Four of these mounts, 80,000 a year, float a 3 mm steel plate that carries a microphone and its socket, 0.3 kg in all, so that table knocks above 100 Hz don't reach it. Each sits in a 14 mm hole in the plate and on a 6 mm plastic post that hangs 8.2 mm from a flat ceiling; a 15 mm washer is screwed against the post's end, and the plate's top face rests 2.7 mm below the ceiling. A rough push on the microphone can load one mount with 155 N along its post, either way, and must not tear it.

To isolate from 100 Hz, the plate should bounce at about 50 Hz, which for 0.3 kg on four mounts means about 8 N/mm each. A solid pad this size would be far stiffer, so the rubber works in shear: a web 1.5 mm thick joins an 8 mm hub to a rim of 12 mm bore. With natural rubber of 40 Shore A, 2π x 1.5 x 0.35 / ln(12/8) gives 8 N/mm.

The hub is 8.4 mm high, so the washer squeezes it by 0.2 mm and it can't rattle. The rim is 6 mm high and leaves about 1.1 mm of float each way. After that it lands on the ceiling or the washer, and solid rubber takes the 155 N instead of the web.

The rim's groove, 14 mm across and 3 mm wide, holds the plate between 16.5 mm lips. These are low enough to strip off a two-part compression mould and to push through the hole.

CAD program (OpenSCAD, mm):

```openscad
// Grommet.

$fn = 96;

POST_D = 6;
GROMMET_HUB = 8;
GROMMET_RIM = 12;
GROMMET_HOLE = 14;
GROMMET_D = 16.5;
GROMMET_WEB = 1.5;
GROMMET_LIP = 1.5;
FLOAT = 1.2;
CARRIER = [51, 67, 3];

// The half section of a round piece, from [diameter, z] points.
module section(points) {
    polygon([for (p = points) [p[0] / 2, p[1]]]);
}

web = GROMMET_WEB / 2;
sheet = CARRIER[2] / 2;
rim = sheet + GROMMET_LIP;
hub = sheet + GROMMET_LIP + FLOAT;
half = [
    [POST_D, hub],
    [GROMMET_HUB, hub],
    [GROMMET_HUB, web],
    [GROMMET_RIM, web],
    [GROMMET_RIM, rim],
    [GROMMET_D, rim],
    [GROMMET_D, sheet],
    [GROMMET_HOLE, sheet],
];

module grommet() {
    rotate_extrude()
        section(concat(
            half,
            [for (i = [len(half) - 1 : -1 : 0]) [half[i][0], -half[i][1]]]
        ));
}

grommet();
```
